The first gear of a servo's reduction, carried by the motor shaft. Heights are from the motor's mounting face.

- Shaft: 1.5 mm, knurled near its end, which is at 4.05.
- Driven wheel: 51 teeth, module 0.3, 20 degrees, shift -0.4; 0.8 thick, from 3.1 to 3.9; axis 9.0 mm away.
- Reduction needed: 5.67 : 1.
- Room: a hole about 4.1 mm across, closed at 4.3. The motor goes in with this gear already on it.
- Duty: 7 mN m at stall, 19,500 rpm unloaded, greased.
- 50,000 a year.

51 / 5.67 gives 9 teeth. So few would be badly undercut at 20 degrees, so they are shifted by +0.4, which also balances the wheel's -0.4 and keeps the 9.0 mm distance. The tips come to 3.48 mm and pass through the hole with about 0.3 mm a side.

The tooth force is only 0.007 / 0.00135 = 5 N. Brass C360 carries that easily, and it is quick to turn and hob.

The bore is 1.45, a press fit on the 1.5 mm knurl, so no screw or flat is needed. About 0.37 mm of metal remains between bore and tooth root. One mouth is chamfered to start the press. The gear is 2 mm long although the wheel is only 0.8 thick; the rest is grip on the shaft.

CAD program (build123d, mm):

```python
"""Motor pinion. Its end toward the motor lies on z = 0, which is 2.05 above the motor's mounting face."""

import math
from collections import namedtuple
from build123d import *

Gear = namedtuple("Gear", "module teeth shift pressure_angle thinned topped", defaults=[0])  # thinned: for backlash; topped: off the diameter, for a land
MOTOR_PINION = Gear(0.3, 9, 0.4, 20, 0.03, 0.06)
EDGE = 0.1
MOTOR_PINION_L = 2
MOTOR_PINION_BORE = 1.45
UP = (Align.CENTER, Align.CENTER, Align.MIN)


def polar(radius, degrees):
    return radius * math.cos(math.radians(degrees)), radius * math.sin(math.radians(degrees))


def tip_d(gear):
    return gear.module * (gear.teeth + 2 + 2 * gear.shift) - gear.topped


def tooth_gaps(gear):
    """All gaps of an involute gear that has a tooth on +X."""
    alpha = math.radians(gear.pressure_angle)
    pitch_r = gear.module * gear.teeth / 2
    base_r, root_r = pitch_r * math.cos(alpha), pitch_r - (1.25 - gear.shift) * gear.module
    start_r, end_r = max(base_r, root_r), tip_d(gear) / 2 + 0.05
    middle = 180 / gear.teeth

    def flank(radius, side):
        roll = math.acos(min(1, base_r / radius))
        tooth = (math.pi / 2 + 2 * gear.shift * math.tan(alpha) - gear.thinned / gear.module) / gear.teeth
        tooth += math.tan(alpha) - alpha - math.tan(roll) + roll
        return polar(radius, middle + side * (middle - math.degrees(tooth)))

    with BuildSketch() as gap:
        with BuildLine():
            for side in (1, -1):
                Spline(*[flank(start_r + (end_r - start_r) * k / 4, side) for k in range(5)])
                if root_r < base_r:
                    Line(flank(root_r, side), flank(base_r, side))
            Line(flank(root_r, 1), flank(root_r, -1))
            Polyline(flank(end_r, 1), polar(end_r + gear.module, middle), flank(end_r, -1))
        make_face()
    with BuildSketch() as gaps:
        with PolarLocations(0, gear.teeth):
            add(gap.sketch)
    return gaps.sketch


with BuildPart() as part:
    Cylinder(tip_d(MOTOR_PINION) / 2, MOTOR_PINION_L, align=UP)
    Hole(MOTOR_PINION_BORE / 2)
    chamfer(part.edges().filter_by(GeomType.CIRCLE).group_by(Axis.Z)[0].sort_by(SortBy.RADIUS)[0], 2 * EDGE)
    extrude(tooth_gaps(MOTOR_PINION), MOTOR_PINION_L, mode=Mode.SUBTRACT)

result = part.part
```
